- Closes the front of a camera pod and holds the window that the camera looks through.
- Datum: the camera's optical axis, x forward; the pod's tube ends at x = 54.
- Tube: outside 66 × 84 mm with 9 mm corners; M3 threads in its end on a 53 × 71 mm rectangle.
- Camera: lens barrel 35 mm across, ending at x = 53. Its view must not be cut.
- Window: 45 mm across, 2 mm thick, bonded in. Glass in one pod, germanium in the other; neither may bear on the bench when the pod is laid on its front.
- A sun shield lies on the tube's top, passes 0.6 mm outside its sides and reaches x = 75.
- Indoors; wiped clean. No load beyond handling.
- 100 a year.

The window is the fragile and, in germanium, the costly piece, so the frame is shaped round it. A pocket 47 mm wide and 3 mm deep takes the 45 mm disc with 1 mm of room all round for adhesive. The disc's face then lies about 0.9 mm below the rim, so a pod laid on its front doesn't rest on it.

Behind the pocket is a 36 mm opening, just wider than the lens barrel. It leaves a ledge 4.5 mm wide under the window's edge for the bond.

The stepped bore rules out a plain cut plate, so the part is milled from 6061 and painted. It is 8 mm thick: 3 mm of pocket over 5 mm of ledge, and enough depth to sink four M3 countersunk heads. The outline repeats the tube's, so the shield slides past, and the front edge is rounded to 1.5 mm.

CAD program (CadQuery, mm):

```python
"""Pod front."""

import cadquery as cq

CLEAR = {2: 2.4, 2.5: 2.9, 3: 3.4, 4: 4.5, 5: 5.5, 6: 6.6, 8: 9}  # ISO 273, medium

POD_W = 66
POD_H = 84
POD_R = 9
POD_END = 54
POD_FACE = 62
POD_HOLES = (53, 71)

part = (
    cq.Workplane("YZ", origin=(POD_END, 0, 0))
    .rect(POD_W, POD_H)
    .extrude(POD_FACE - POD_END)
    .edges("|X")
    .fillet(POD_R)
    .faces(">X")
    .edges()
    .fillet(1.5)
    .faces(">X")
    .workplane(origin=(POD_FACE, 0, 0))
    .cboreHole(36, 47, 3)
)

# Seats for ISO 10642 screws.
result = (
    part.copyWorkplane(cq.Workplane("YZ", origin=(POD_FACE, 0, 0)))
    .rarray(*POD_HOLES, 2, 2)
    .cskHole(CLEAR[3], 2.24 * 3, 90)
)
```
